- Carries the U-shaped striker by which a robot's cargo lid is latched, and lets a fitter set it. 300 a year.
- Datum: the middle between the striker's legs, on the underside of the lid's flange.
- Striker: two M6 threaded legs at y ±21 mm, with a nut on either side of this part.
- Lid: M5 nuts at y ±42 mm, reached from below, and 18 mm holes in the flange at y ±21 mm, in which the legs' upper nuts stand.
- Adjustment: 3 mm fore and aft. Height is set on the legs.
- Load: 420 N, pulling the striker away from the lid.
- Room: a tub wall 21 mm ahead and a rubber seal 23 mm behind. The lid's gap is 16 mm high and also holds nuts and screw heads.
- Wet gutter, some salt.

The pull bends the part between its two screws. Each leg takes 210 N, 21 mm from its screw: 4.4 N m. At the leg's hole a 24 mm strip keeps 17.4 mm, so with 3 mm of thickness the stress is 4.4 N m / 26.1 mm³ = 169 MPa. Stainless 304 yields above 200 MPa, and fresh water doesn't rust it. Salt left to dry on it can stain and pit it, so open the lid and rinse the plate whenever the robot is washed.

A flat laser-cut plate, 24 × 104 mm, does the job. The legs pass through 6.6 mm holes. The lid's screws sit in slots 5.5 mm wide that allow 3 mm either way. Clamping the plate to the lid fixes the position, and the nuts on the legs fix the height.

At the end of its adjustment the plate reaches 15 mm from the datum, so it stays clear of wall and seal. Its corners are rounded by 6 mm, and tumbling takes off the burr.

The model, in OpenSCAD:

```openscad
// Striker plate.

$fn = 96;

SIDES = [-1, 1];
SHEET = 3;
STRIKER_Y = 21;
STRIKER_PLATE = [24, 104];
STRIKER_CORNER = 6;
STRIKER_PITCH = 84;
STRIKER_SHIFT = 3;
CLEAR_M5 = 5.5;
CLEAR_M6 = 6.6;

module pair(pitch) {
    for (side = SIDES)
        translate([0, side * pitch / 2])
            children();
}

module rounded_rectangle(size, corner) {
    offset(r = corner)
        square([size[0] - 2 * corner, size[1] - 2 * corner], center = true);
}

module slot(center_to_center, d) {
    hull()
        for (side = SIDES)
            translate([side * center_to_center / 2, 0])
                circle(d = d);
}

// It comes off from below with the striker; the striker's nuts set its height, and the slots its place fore and aft.
// Its top lies against the lid's flange, so the brief's datum is at z = 3.
module striker_plate() {
    linear_extrude(height = SHEET)
        difference() {
            rounded_rectangle(STRIKER_PLATE, STRIKER_CORNER);
            pair(2 * STRIKER_Y)
                circle(d = CLEAR_M6);
            pair(STRIKER_PITCH)
                slot(2 * STRIKER_SHIFT, CLEAR_M5);
        }
}

striker_plate();
```
